Cover the controls of a robotic mower with a lid that shows them while shut and opens 100° by hand.

The hinge axis is the origin; y runs to the rear, z up.
- Hinge: two fixed lugs at x = ±30, 4.2 mm wide, hold 3 mm slotted spring pins 16 mm long, 3.3 to 3.5 mm across until they are pressed in, which go in from the sides.
- Below: a dial 80 mm across at y = 62, top at z = 11; a panel at z = 6 from y = 112 on, with keys 2 mm proud.
- Open stop: a riser at y = 6.4, from z = −16 to −10.
- Two 8 × 3 mm magnets at x = ±43, y = 138, with their lower faces at z = 7. One latches, one is sensed.
- Room: 14.5 mm ahead of the axis with the lid shut and 23 mm as it opens, 200 mm behind it; 98 mm wide at the axis, 126 mm at the rear.

A hand may push the open lid's rear edge with 20 N. Rain and sun. 30,000 a year.

Clear PC lets the user read the dial and display with the lid shut, and it is tough enough for thin hinge cheeks. It is moulded with a 2.2 mm wall, in a UV-stabilised grade, as plain PC yellows and turns brittle in the sun.

The roof rises toward the rear to clear the dial and the panel. The lower edge steps up to rest on the panel at z = 6. A lip at the rear gives the fingers a hold.

Two cheeks, 2.2 mm thick, straddle each lug with 0.35 mm of play a side. Holes of 3.7 mm run out through the side walls, for the pins to go in from outside. A spring pin is up to 3.5 mm across where no lug squeezes it, so in holes of 3.25 mm it would jam and grip the cheeks.

At 100° the front edge, 14 mm ahead of the axis and 4 mm below it, lands on the riser. The 20 N push then becomes about 290 N there and 310 N at the pins. The 2.15 mm of plastic under the four holes takes that in shear at about 8 MPa.

Two cored bosses hold the magnets in pockets 3 mm deep.

The model, in build123d:

```python
"""Lid, in the mower's coordinates: the hinge axis, which is the brief's origin, lies at y = -212, z = 206."""

import math
from functools import cache
from build123d import *

MAGNET_D, MAGNET_HEIGHT = 8, 3
CONSOLE_Z = 196
PANEL_Z = 212
PANEL_PLAN = [(54, -100), (63, -12), (64, 47)]
PIN_D = 3
LID_ROWS = [(-232, 46, 211), (-190, 49, 223), (-140, 52, 231), (-85, 55, 235), (-18, 58, 232)]  # y, half width, top
LID_FRONT = -226
LID_REAR = -24
LID_FOOT = 202
LID_WALL = 2.2
HINGE_Y = -212
HINGE_Z = 206
HINGE_X = 30
HINGE_LUG = 4.2
HINGE_CHEEK = 2.2
LID_LIP_HALF, LID_LIP_Z = 20, 227
LID_PANEL, LID_PANEL_RISE = [(39, -212), (43, -135), (25, -98)], 1.2  # the raised panel over the dial
LID_MAGNET_AT, CATCH_AT = (43, -74), (-43, -74)


def slope(degrees):
    return math.tan(math.radians(degrees))


def section(*corners, plane=Plane.XZ, radius=0):
    """A polygon to revolve or extrude; on the XZ plane its corners are (radius, height)."""
    with BuildSketch(plane) as sketch:
        face = Face(Wire.make_polygon(corners))
        add(face if face.normal_at().Z > 0 else Face(Wire.make_polygon(corners[::-1])))
        if radius:
            fillet(sketch.vertices(), radius)
    return sketch.sketch


def both_sides(half):
    """The corners of an outline that is symmetric in x, from those of its left half."""
    return [*((x, y) for x, y in half if x), *((-x, y) for x, y in reversed(half) if x)]


def peg(d, root, tip, draft=1.0, mode=Mode.ADD):
    """A drafted boss or pocket at each current location, d across at its tip."""
    radii = (d / 2 + abs(tip - root) * slope(draft), d / 2)
    with Locations((0, 0, (root + tip) / 2)):
        Cone(*(radii if tip > root else radii[::-1]), abs(tip - root), mode=mode)


def rod(d, start, end, mode=Mode.ADD):
    with Locations((0, 0, (start + end) / 2)):
        Cylinder(d / 2, abs(end - start), mode=mode)


def bore(d, start, end):
    rod(d, start, end, Mode.SUBTRACT)


def fin(start, end, thick, root, tip, draft=0.6, mode=Mode.ADD):
    """A drafted rib or slot along x at each current location, thick at its tip."""
    half, wide = thick / 2, abs(tip - root) * slope(draft)
    faces = [section((start - g, -half - g), (end + g, -half - g), (end + g, half + g), (start - g, half + g), plane=Plane.XY.offset(z)) for g, z in ((wide, root), (0, tip))]
    add(Solid.make_loft([f.faces()[0].outer_wire() for f in faces], ruled=True), mode=mode)


def lid_body(inset):
    shapes = []
    for y, half, top in LID_ROWS:
        half, top = half - inset, top - inset
        with BuildSketch(Plane.XZ.offset(-y)) as shape:
            Polygon((-half - 0.8, CONSOLE_Z - 6), (half + 0.8, CONSOLE_Z - 6), (half - 0.2, top - 7 + inset / 2), (half - 13, top), (13 - half, top), (0.2 - half, top - 7 + inset / 2), align=None)
            fillet(shape.vertices().filter_by(lambda v: v.Y > CONSOLE_Z), 5 - inset)
        shapes.append(shape.sketch)
    with BuildPart() as body:
        loft(shapes)
        front, rear = LID_FRONT + inset, LID_REAR - inset
        extrude(section((front - 0.6, CONSOLE_Z - 4), (rear + 1, CONSOLE_Z - 4), (rear - 0.6, 228 - inset / 2), (rear - 11, 240 - inset / 2), (front + 1.6, 240), plane=Plane.YZ), amount=70, both=True, mode=Mode.INTERSECT)
        with BuildSketch(Plane.XY.offset(LID_FOOT)) as panel:
            add(section(*both_sides(LID_PANEL), plane=Plane.XY, radius=6))
            offset(amount=0.5 - inset)
        add(body.part.moved(Pos(0, 0, LID_PANEL_RISE)) & extrude(panel.sketch, amount=40, taper=1, mode=Mode.PRIVATE))
    return body.part


def under_lid():
    """The room under the lid's lower edge."""
    edge = [(10, PANEL_Z), (PANEL_PLAN[0][1] - 8, PANEL_Z), (HINGE_Y + 12, LID_FOOT), (-260, LID_FOOT)]
    return extrude(section((-260, 170), (10, 170), *edge, plane=Plane.YZ), amount=90, both=True, mode=Mode.PRIVATE)


@cache
def make_lid():
    with BuildPart() as hollow:
        add(lid_body(LID_WALL))
        with Locations(LID_MAGNET_AT, CATCH_AT):
            peg(MAGNET_D + 3, 236, PANEL_Z + 1, mode=Mode.SUBTRACT)
            peg(MAGNET_D - 1.6, PANEL_Z + 1, 231)
            rod(MAGNET_D + 0.1, PANEL_Z, PANEL_Z + 1 + MAGNET_HEIGHT)
        with Locations(*[Location((s * HINGE_X, HINGE_Y, 0), (0, 0, 90)) for s in (1, -1)]), GridLocations(0, HINGE_LUG + HINGE_CHEEK + 0.7, 1, 2):  # hinge cheeks
            fin(LID_FRONT - HINGE_Y - 2, 6, HINGE_CHEEK, HINGE_Z + 14, LID_FOOT - 2, mode=Mode.SUBTRACT)
    with BuildPart() as lid:
        add(lid_body(0))
        with Locations((0, LID_REAR - 2, LID_LIP_Z)):  # finger lip
            fin(-LID_LIP_HALF, LID_LIP_HALF, 12, 0, 2, 10)
        add(hollow.part, mode=Mode.SUBTRACT)
        add(under_lid(), mode=Mode.SUBTRACT)
        with Locations(Plane(origin=(0, HINGE_Y, HINGE_Z), z_dir=(1, 0, 0))):
            bore(PIN_D + 0.7, -60, 60)  # a spring pin is up to 3.5 across where no lug squeezes it
    return lid.part


result = make_lid()
```
